Two of these, one pushed in from each end, insulate a 27 mm stepper stator. Heights are from the stator's end face; radii are from the axis.

- Slots lie at 0° and every 45°, between pole necks 3.4 mm wide, from the pole shoes (14.6 mm at the neck, 14.3 mm at the tips) to a flat yoke at 18.3 mm. Mouths: 1.4 mm.
- Each pole takes 33 turns of 0.4 mm wire; end turns are 2.8 mm high.
- Four pins, 0.64 mm square, stand at 18.7 mm and 0°, 90°, 135° and 315°, from 0.3 mm up. Wires wrap on them under a board that lies at 4 mm.
- Room: 13.6 mm radius to an octagon 37.6 mm across flats.
- Two cap lugs, 4.4 mm wide, 8 mm either side of the 247.5° line, reach in to 15.3 mm from the axis, measured along that line, and down to 1.5 mm.
- Winding: 120 °C, 48 V. 20,000 a year.

At 120 °C I want a glass-filled nylon, PA6-GF30, and one mould for both ends; the front piece simply leaves its pin holes empty.

An 0.8 mm plate lies on the stator, and flanges rise to 4 mm, which covers the 2.8 mm end turns and carries the board. Eight liners with 0.8 mm walls reach 13.3 mm into the slots. Two pieces therefore stop 0.4 mm short of each other, so length errors can't hold either off its seat. The liners draw in by 0.13 mm toward their ends, which lets them leave the mould and enter the slots. Their inside corners have R0.4.

The lips at each mouth flare by 10° to both sides of the narrowest line, so the mould can part there. Under each pin the slot's outer corner is filled to take an 0.8 mm hole; the pin measures 0.9 mm across its corners and bites. Recesses in the rim clear the wire wraps and the lugs, these by 0.45 mm at their sides and 0.39 mm at the slanting faces of their noses.

The model, in FreeCAD:

```python
"""Slot insulator. Half of the bobbin: its plate lies on the stator's end at z = 0, eight liners reach into the slots, and its gated corner points to +x."""

import math
import FreeCAD as App
import Part
from FreeCAD import Vector

FRAME = 42  # NEMA 17
SHEET = 0.5
STATOR_SHEETS = 54
POLES = 8
POLE_W, YOKE_AT = 3.4, 18.3
SHOE_AT, SHOE_TIP_R = 14.6, 14.3  # back of the pole shoe at the pole and at its tip
SLOT_MOUTH = 1.4
ROTOR_D = 26
AIR_GAP = 0.08
PLATE_T, FLANGE_H, FLANGE_R, RIM_AT = 0.8, 3.2, 13.9, 18.5
LINER_PLAY, LINER_T, LINER_GAP, LINER_TAPER = 0.02, 0.8, 0.4, 0.13
LINER_R, CHANNEL_R = 0.4, 0.5  # inside corners of the liners and at the feet of the flanges, half their walls
MOUTH_FLARE, MOUTH_DEEP = 10, 1  # the lips of each liner fall away to both sides of the mould's parting
TERMINAL_R = 18.7
TERMINAL_FILL = 1.4
TERMINAL_L = 5
TERMINAL_SEAT = 0.8  # only the corners of the square pin cut into this hole, 0.1 tight across them
TERMINAL_PROUD, WRAP_W, WRAP_H = 0.5, 3, 1.4  # room under the lead board for the wire's wrap and its solder
TERMINAL_SLOTS = ((1, 4), (2, 5))  # from the pin in the first slot to the pin in the second
LEAD_BOARD_T = 0.8
CAP_L = 7.5
DRAFT_OUT = 1.5
STOCK = 0.4  # on cast faces that are turned
SIDE_HOLE_D = 3
SIDE_HOLE_APART = 16
SIDE_DRILL_DEEP = 4.25
DRILL_POINT = 118
LUG_R, LUG_FLOOR, LUG_PLAY = 2.2, 0.6, 0.45  # a lug inside shuts each side hole off from the winding
HALF = FRAME / 2
BORE_D = ROTOR_D + 2 * AIR_GAP
POLE_PITCH = 360 / POLES
STACK = STATOR_SHEETS * SHEET
LINER = LINER_PLAY + LINER_T
STATOR_END = CAP_L + STACK
LEAD_BOARD_Z = STATOR_END + PLATE_T + FLANGE_H
TERMINAL_Z = LEAD_BOARD_Z + LEAD_BOARD_T + TERMINAL_PROUD - TERMINAL_L
ORIGIN, AXIS = Vector(0, 0, 0), Vector(0, 0, 1)


def slope(degrees):
    return math.tan(math.radians(degrees))


def turned(point, degrees):
    c, s = math.cos(math.radians(degrees)), math.sin(math.radians(degrees))
    return (point[0] * c - point[1] * s, point[0] * s + point[1] * c)


def row(count, pitch):
    return [(k - (count - 1) / 2) * pitch for k in range(count)]


def polygon(points):
    corners = [Vector(x, y, 0) for x, y in points]
    return Part.Face(Part.makePolygon(corners + corners[:1]))


SIDE_WALL = HALF - (CAP_L / 2 + STOCK) * slope(DRAFT_OUT)
LUG_TIP = SIDE_WALL - SIDE_DRILL_DEEP - (SIDE_HOLE_D - 0.5) / 2 / slope(DRILL_POINT / 2) - LUG_FLOOR


def lug_plan(play=0):
    """Half the outline of a lug about the x axis; its nose follows the drill's point."""
    r, tip = LUG_R + play, LUG_TIP - play
    return [(HALF, 0), (HALF, r), (tip + r / slope(DRILL_POINT / 2), r), (tip, 0)]


def lug_outline(play=0):
    plan = lug_plan(play)
    return polygon(plan + [(x, -y) for x, y in plan[2:0:-1]])


def slot_points(inset=0, mouth=SLOT_MOUTH, fill=0):
    """The winding slot between the pole on +x and the next, with its mouth to the bore; moved in by inset, its outer corner filled by fill."""
    half, yoke = POLE_PITCH / 2, YOKE_AT - inset
    tip = Vector(*turned((SHOE_TIP_R, -SLOT_MOUTH / 2), half))
    back = (tip - Vector(SHOE_AT, POLE_W / 2, 0)).normalize()
    start = Vector(SHOE_AT + inset * back.y, POLE_W / 2 - inset * back.x, 0)
    root = start + back * ((POLE_W / 2 + inset - start.y) / back.y)
    across = Vector(*turned((0, -1), half))
    lip = start + back * ((mouth / 2 - start.dot(across)) / back.dot(across))
    side = [turned((BORE_D / 2 - 1, -mouth / 2), half), (lip.x, lip.y), (root.x, root.y), (yoke, root.y)]
    corner = [(yoke, yoke * slope(half))]
    if fill:
        side += [(yoke, yoke * slope(half) - fill)]
        corner = [turned((yoke / math.cos(math.radians(half)) - fill, 0), half)]
    return side + corner + [turned((x, -y), POLE_PITCH) for x, y in reversed(side)]


SLOT_FILLS = [(POLE_PITCH * k, TERMINAL_FILL * (k in sum(TERMINAL_SLOTS, ()))) for k in range(POLES)]  # a filled corner carries each terminal pin
LINER_L = (STACK - LINER_GAP) / 2
CHANNEL_IN, CHANNEL_OUT = slot_points(LINER)[2][0], YOKE_AT - LINER
GATE_CORNER = POLE_PITCH * (TERMINAL_SLOTS[1][0] + 0.5)  # the thick corner under a terminal pin, opposite one that carries none


def liner_section(points, taper, fill):
    """An outline through points, round at the corners of the liner's inside."""
    inside = liner_face(LINER, taper, fill)[1:-1]
    bends = []
    for k, point in enumerate(points):
        corner = Vector(*point)
        if point in inside:
            before = (Vector(*points[k - 1]) - corner).normalize()
            after = (Vector(*points[(k + 1) % len(points)]) - corner).normalize()
            middle = (before + after).normalize()
            half = before.getAngle(after) / 2
            trim = LINER_R / math.tan(half)
            bends.append([corner + before * trim, corner + middle * (LINER_R / math.sin(half) - LINER_R), corner + after * trim])
        else:
            bends.append([corner])
    edges = []
    for k, bend in enumerate(bends):
        edges.append(Part.LineSegment(bends[k - 1][-1], bend[0]).toShape())
        if len(bend) == 3:
            edges.append(Part.Arc(*bend).toShape())
    return Part.Wire(edges)


def liner_loft(outline, fill):
    """A body along one slot liner, which tapers toward the middle of the stack; outline(taper) gives its section."""
    sections = []
    for taper, z in ((0, 0), (LINER_TAPER, -LINER_L)):
        sections.append(liner_section(outline(taper), taper, fill).translated(Vector(0, 0, z)))
    return Part.makeLoft(sections, True, True)


def liner_face(inset, taper, fill=0):
    """One face of a liner, before its mouth is opened."""
    return slot_points(inset + taper, SLOT_MOUTH / 2, fill)[1:-1]


MOUTH_ROOT, MOUTH_TIP = (turned(slot_points(inset)[1], -POLE_PITCH / 2)[0] for inset in (LINER_PLAY, LINER + LINER_TAPER))


def mouth_section():
    """Across a slot's mouth: narrowest on the parting, and flared toward the bore (-1) and toward the coils (1)."""
    lip = [(MOUTH_ROOT + side * MOUTH_DEEP, SLOT_MOUTH / 2 + abs(side) * MOUTH_DEEP * slope(MOUTH_FLARE)) for side in (-1, 0, 1)]
    return polygon([turned(corner, POLE_PITCH / 2) for corner in [(x, -y) for x, y in lip] + lip[::-1]])


def liner_mouth():
    """The parting crosses each lip from its outside at the root to its inside at the tip, so the mould shuts at over 3 degrees."""
    way = Vector(*turned((MOUTH_TIP - MOUTH_ROOT, 0), POLE_PITCH / 2), -LINER_L)
    return mouth_section().extrude(way)


def coil_channel():
    """The room for the end turns over the pole on +x, round at the feet of both flanges."""
    width = POLE_W + 2 * (LINER + LINER_R)
    channel = Part.makeBox(CHANNEL_OUT - CHANNEL_IN, width, FLANGE_H, Vector(CHANNEL_IN, -width / 2, PLATE_T))
    feet = [e for e in channel.Edges if abs(e.CenterOfMass.z - PLATE_T) < 1e-4 and abs(e.CenterOfMass.y) < 1e-4]
    return channel.makeFillet(CHANNEL_R, feet)


TOP = PLATE_T + FLANGE_H
rim = [turned((RIM_AT / math.cos(math.pi / POLES), 0), POLE_PITCH * (k + 0.5)) for k in range(POLES)]
bobbin = polygon(rim).extrude(Vector(0, 0, TOP))

# the cylinder's seam lies in a slot's mouth
openings = [Part.makeCylinder(FLANGE_R, TOP).rotated(ORIGIN, AXIS, POLE_PITCH / 2)]
for turn, fill in SLOT_FILLS:
    slot = Part.Face(liner_section(slot_points(LINER, SLOT_MOUTH / 2, fill), 0, fill))
    for section in (slot, mouth_section()):
        openings.append(section.extrude(Vector(0, 0, TOP)).rotated(ORIGIN, AXIS, turn))
for opening in openings:
    bobbin = bobbin.cut(opening)
bobbin = bobbin.removeSplitter()

channel = coil_channel()
bobbin = bobbin.cut([channel.rotated(ORIGIN, AXIS, POLE_PITCH * k) for k in range(POLES)]).removeSplitter()

for y in row(2, SIDE_HOLE_APART):
    lug = lug_outline(LUG_PLAY).extrude(Vector(0, 0, FLANGE_H))
    bobbin = bobbin.cut(lug.translated(Vector(0, y, PLATE_T)))

liners = []
for turn, fill in SLOT_FILLS:
    if fill:
        depth = LEAD_BOARD_Z - TERMINAL_Z
        wrap = Part.makeBox(WRAP_W, WRAP_W, WRAP_H, Vector(TERMINAL_R - WRAP_W / 2, -WRAP_W / 2, TOP - WRAP_H))
        seat = Part.makeCylinder(TERMINAL_SEAT / 2, depth, Vector(TERMINAL_R, 0, TOP - depth))
        for room in (wrap, seat):
            bobbin = bobbin.cut(room.rotated(ORIGIN, AXIS, turn + POLE_PITCH / 2))
    liner = liner_loft(lambda taper: liner_face(LINER_PLAY, taper) + liner_face(LINER, taper, fill)[::-1], fill)
    liners.append(liner.cut(liner_mouth()).rotated(ORIGIN, AXIS, turn))
bobbin = bobbin.multiFuse(liners).removeSplitter()

insulator = bobbin.rotated(ORIGIN, AXIS, -GATE_CORNER)

result = insulator
Part.show(result)
```
